Three ball screws raise a robot's platform, and one large toothed ring keeps them in step. This gear joins a screw to the ring.

Heights are from the upper face of the screw's bearing.

- Ring: 156 teeth, module 3, 20 degrees, its axis 280.5 mm from the screw's. Its teeth reach from -5.6 to 22.4 mm.
- Screw: 20 mm journal with a 6 × 6 × 20 mm key. A 32 mm shoulder at 22 mm clamps the gear down on the bearing.
- Bearing: inner ring 34 mm across. The outer ring must not be touched.
- Bearing housing: 82 mm across, standing up to 4.4 mm.
- Torque: 16 N m while lifting, and 22 N m held in a hard stop. It turns both ways.
- The screw's lead is 10 mm, and the three nuts must stand level.
- 600 a year.

Centre distance and module fix the teeth: 2 × 280.5 / 3 - 156 = 31. The pitch circle is 93 mm, so 22 N m is only 470 N at the teeth, and a 16 mm face carries that easily.

The toothed part would run into the housing if it sat on the bearing. I give it a hub 6 mm long, which lifts the teeth 1.6 mm clear. The hub is 30 mm across, so it presses on the inner ring alone. Hub and face add up to the 22 mm between bearing and shoulder, and the teeth end 0.4 mm below the top of the ring's.

The blank is turned, broached for the key and hobbed. I use 16MnCr5, case-hardened against wear, and grind the bore afterwards because hardening moves it. One tooth lies in line with the keyway. Meshing a gear one tooth over shifts its nut by 10 / 31 = 0.32 mm, which is how the fitter levels the three.

CAD program (build123d, mm):

```python
"""Screw gear."""

import math
from build123d import *

def polar(radius, angle, centre=(0, 0)):
    return (centre[0] + radius * math.cos(math.radians(angle)), centre[1] + radius * math.sin(math.radians(angle)))


LEAD = 0.5  # lead-in chamfer
MODULE = 3
GEAR_TEETH = 31
GEAR_FACE = 16
GEAR_HUB = 30
GEAR_HUB_L = 6
BACKLASH = 0.15
JOURNAL, PINION_BORE = 20, 25
KEYS = {JOURNAL: (6, 6, 20, 6.5, 12.8), PINION_BORE: (8, 7, 32, 8.5, 15.8)}  # DIN 6885: width, height, length, and seat and keyway from the axis


def half_section(points):
    """Diameters and heights round the section of a turned piece."""
    with BuildSketch(Plane.XZ) as section:
        Polygon(*[(d / 2, z) for d, z in points], align=None)
    return section.sketch


def gear_outline(teeth):
    """Involute teeth of 20 degrees, the first on +x; each flank is two arcs and a root fillet."""
    pitch, angle = MODULE * teeth / 2, math.radians(20)
    base, tip, root = pitch * math.cos(angle), pitch + MODULE, pitch - 1.25 * MODULE
    start = max(base, pitch - 0.85 * MODULE)

    def half(radius):
        roll = math.acos(base / radius)
        return math.degrees((math.pi * MODULE / 2 - BACKLASH) / (2 * pitch) + math.tan(angle) - angle - math.tan(roll) + roll)

    radii = [start, (start + pitch) / 2, pitch, (pitch + tip) / 2, tip] if teeth < 100 else [root, pitch, tip]
    flank = [(r, half(r)) for r in radii]
    if teeth < 100:
        foot = math.degrees(0.3 * MODULE / root)
        flank = [(root, half(start) + foot), (root + 0.15 * MODULE, half(start) + 0.4 * foot)] + flank
    step = 360 / teeth
    tooth = [(r, -a) for r, a in flank[:-1]] + [(tip, way * half(tip)) for way in (-1, 0, 1)] + flank[-2::-1] + [(root, step / 2), (root, step - flank[0][1])]
    arcs = [Edge.make_three_point_arc(*[polar(r, k * step + a) for r, a in tooth[i:i + 3]]) for k in range(teeth) for i in range(0, len(tooth) - 1, 2)]
    return Face(Wire(arcs))


def keyed_bore(bore, length):
    revolve(half_section([(0, 0), (bore + 2 * LEAD, 0), (bore, LEAD), (bore, length - LEAD), (bore + 2 * LEAD, length), (0, length)]), Axis.Z, mode=Mode.SUBTRACT)
    width, *_, keyway = KEYS[bore]
    Box(keyway, width, length, align=(Align.MIN, Align.CENTER, Align.MIN), mode=Mode.SUBTRACT)


with BuildPart() as gear:
    extrude(gear_outline(GEAR_TEETH), amount=GEAR_HUB_L + GEAR_FACE, dir=(0, 0, 1))
    with BuildSketch():
        Circle(MODULE * GEAR_TEETH)
        Circle(GEAR_HUB / 2, mode=Mode.SUBTRACT)  # the hub bears on the inner ring only
    extrude(amount=GEAR_HUB_L, mode=Mode.SUBTRACT)
    keyed_bore(JOURNAL, GEAR_HUB_L + GEAR_FACE)

result = gear.part
```
